Each time the owner drops the dust bin back into the robot vacuum, its inlet must seal again by itself. The seal stays with the bin.

The port in the bin's flat underside is 9 × 44 mm with R3 corners. Directly below, the suction passage ends in a flat rim about 2 mm wide along the long sides and 3.4 mm at the ends. With the bin seated the two faces are 2 mm apart. The tray between them has an opening that clears the port by 4.6 mm all round.

The bin comes straight down, and the closed lid holds it there. Suction is 800 Pa at most, and dusty air with grit passes through. We need 100,000 a year.

The bin is too light to squeeze a seal by its own weight, so the closed lid has to do it, and the seal must be soft. Foam 3 mm thick closes the 2 mm gap at a squeeze of one third. At about 6 kPa it presses far harder than the 800 Pa it has to hold back.

The ring's opening matches the port, so no ledge catches grit. It is 4 mm wide, which makes it 17 × 52 mm outside with R7 corners. The rim below therefore lands on foam even when the bin sits a little to one side. 0.6 mm stays free to the tray's opening, so the ring doesn't rub as the bin goes in.

The shape is flat and of one thickness, so it is die cut from sheet. The sheet has a self-adhesive back, which holds the ring to the bin's underside.

The model, in CadQuery:

```python
"""Inlet gasket, unsqueezed. x = 0 is the robot's middle, 27.5 mm behind the middle of the port; z = 0 is the face toward the rim, and the top is glued to the bin."""

import cadquery as cq

PORT_X = (-32, -23)
PORT_Y = 22
GASKET_W = 4
GASKET_T = 3


def inlet_port(height, grow=0):
    return (
        cq.Workplane("XY", origin=((PORT_X[0] + PORT_X[1]) / 2, 0, 0))
        .rect(PORT_X[1] - PORT_X[0] + 2 * grow, 2 * (PORT_Y + grow))
        .extrude(height)
        .edges("|Z")
        .fillet(3 + grow)
    )


gasket = inlet_port(GASKET_T, GASKET_W).cut(inlet_port(GASKET_T))

result = gasket
```
